Design the end piece of a pipette's ejector sleeve, which pushes the used tip off its cone with up to 15 N over a 6 mm downward stroke, and stops a tip rammed on with up to 50 N. Heights count up from the seated tip's rim, 5.2 mm inside and 6.8 mm outside: the cone is 5.24 mm across there and widens 0.07 mm per mm, the pushing face waits at +0.5 mm, and the sleeve ends at +2 mm in a spigot 7.2 mm outside, 5.9 mm inside and 4.5 mm long, with a bead on one side, 0.3 mm high, 2 mm wide, from +3.3 to +4.9 mm and ramped both ways. Fingers must push the piece on and pull it off; it may be 12 mm wide at most, goes through the autoclave at 121 °C for 20 minutes, and is needed 20,000 times a year.

A cup with a holed floor does both jobs. The 5.7 mm hole clears the cone by 0.16 mm a side at its tightest, and leaves 0.55 mm of floor over the tip's rim all round. That is 10.8 mm², so a rammed tip gives 50 / 10.8 = 4.6 MPa. The sleeve's end stands on the 1.5 mm floor almost directly above the rim, so the push needs neither the thin wall nor the snap.

I mould it in PP, which stands 121 °C and flexes enough for a snap. The socket is 7.16 mm, 0.04 mm under the spigot, so it does not rattle. Its wall is only about 0.6 mm thick, to give as it passes the bead: 7.5 mm across against 7.16 is 4.7% of stretch at most.

A window 2.4 mm wide and 2.2 mm high takes the bead, and the 1.5 mm bridge above it hooks behind. The bead's ramp lets a firm pull free it.

The model, in FreeCAD:

```python
"""Ejector clip, upright; z counts up from its pushing face, which waits 0.5 mm above the seated tip's rim."""

import FreeCAD as App
import Part
from FreeCAD import Vector

CLIP_H = 6
CLIP_FLOOR = 1.5
CLIP_D = 8.4
CLIP_SEAT = 7.2
BARB_Z = 1
BARB_L = 1.8
BARB_W = 2


def turned(*outline):
    """A solid of revolution about z, from (radius, z) corners."""
    points = [Vector(r, 0, z) for r, z in outline]
    face = Part.Face(Part.makePolygon(points + points[:1]))
    return face.revolve(Vector(0, 0, 0), Vector(0, 0, 1), 360)


bore = CLIP_SEAT / 2 - 0.02
clip = turned((2.85, 0), (3.7, 0), (3.9, CLIP_FLOOR - 0.5), (CLIP_D / 2 - 0.05, CLIP_FLOOR - 0.3), (CLIP_D / 2, CLIP_H), (bore, CLIP_H), (bore, CLIP_FLOOR), (2.85, CLIP_FLOOR))
window = Part.makeBox(BARB_W + 0.4, 2, BARB_L + 0.4,
                      Vector(-(BARB_W + 0.4) / 2, CLIP_D / 2 - 1, CLIP_FLOOR + BARB_Z - 0.2))  # window for the sleeve's bead
clip = clip.cut(window)

result = clip
Part.show(result)
```
